Design the member that carries a quadcopter's motor out from its body. Measured along the arm from the frame's centre, the inner socket has its mouth at 91 mm and its shoulder at 52 mm; the outer socket has its mouth at 203.1 mm and its shoulder at 229 mm. An upright M3 screw crosses each socket, at 83 and 213.5 mm, and sets the motor level. The sockets will be made to suit the member, up to 18 mm across. The motor, at 261.6 mm, pulls up with 25 N, and bending of this part alone may raise it 0.6 mm at most. Three motor leads run inside, and their 5 mm plugs must pass beside the screws. Low mass matters, and 8,000 are needed a year.

Stiffness for little mass, with a hollow middle, points to rolled carbon-epoxy tube with most fibres lengthwise, 70 GPa. I take 16 mm outside and 14 mm inside. The 112 mm between the sockets then bends enough to raise the motor 25 x (170.6³ - 58.5³) / 3 / (70,000 x 1,331) = 0.43 mm. A 14 x 12 mm tube would give 0.65 mm, and leave only 4.5 mm beside a screw; this one leaves 5.5 mm.

The length is 177 mm, from shoulder to shoulder. The tube is sawn, faced and given 0.3 mm outside chamfers to enter the sockets.

Two cross holes lie 31 and 161.5 mm from the inner end. They are 3.05 mm, close on the screw, because any play there lets the motor lean. Both are drilled in one jig so that they are parallel. At the inner hole the bending stress is about 35 MPa.

The model, in CadQuery:

```python
"""Arm tube, along x from its inner end, which lies 52 mm from the frame's centre; z is up."""

import cadquery as cq

TUBE_D = 16
TUBE_WALL, TUBE_CHAMFER, TUBE_L = 1, 0.3, 177
TUBE_FROM = 52  # the inner socket's shoulder, from the frame's centre, as are the screws below
TUBE_BORE = TUBE_D - 2 * TUBE_WALL
ROOT_SCREW_R, MOUNT_SCREW_R = 83, 213.5
CROSS_HOLE_D = 3.05  # close on the M3 screw, which sets the motor level

tube = (
    cq.Workplane("YZ")
    .circle(TUBE_D / 2)
    .circle(TUBE_BORE / 2)
    .extrude(TUBE_L)
    .faces("<X or >X")
    .edges(cq.selectors.RadiusNthSelector(-1))
    .chamfer(TUBE_CHAMFER)
)
cross_holes = (
    cq.Workplane("XY")
    .pushPoints([(r - TUBE_FROM, 0) for r in (ROOT_SCREW_R, MOUNT_SCREW_R)])
    .circle(CROSS_HOLE_D / 2)
    .extrude(TUBE_D, both=True)
)

result = tube.cut(cross_holes)
```
